- Job: to end the travel of a loaded pallet as it is pushed onto a lift carriage. Two stops share the push.
- Each stop closes the rear end of a steel deck bar, a box section 60 mm wide and 80 mm high with 12 mm corner radii.
- Datum: the deck surface, z = 0. The bar reaches from z = -80 to 0. The pallet's blocks and boards offer a face from z = 0 to 130.
- Push: 2 kN on each stop, at worst 100 mm above the deck.
- Nothing limits the room behind the bar.
- Dry hall, knocks from pallets every day.
- 24 a year.

A flat plate welded over the bar's end can be both cap and stop. It is laser-cut from S235 and painted with the carriage.

It is 60 mm wide, like the bar, and 180 mm high: 80 mm covers the tube and 100 mm stands above the deck, against the pallet's blocks. Its 12 mm corners follow the tube's.

Thickness comes from the push at the top edge. 2 kN x 100 mm is 200 N m at deck level. A 12 mm plate has 60 x 12² / 6 = 1,440 mm³, so it sees 139 MPa. An 8 mm plate would see 313 MPa and start to yield, as S235 does at 235 MPa.

CAD program (CadQuery, mm):

```python
"""Pallet stop, drawn flat about the origin: its height lies along Y, and the deck surface is at y = -10."""

import cadquery as cq

DECK_BAR = (60, 80, 6)
PALLET_STOP = (DECK_BAR[0], 180, 12)  # on the rear ends of the outer deck bars: the stack is pushed home against them

result = cq.Workplane("XY").box(*PALLET_STOP).edges("|Z").fillet(2 * DECK_BAR[2])
```
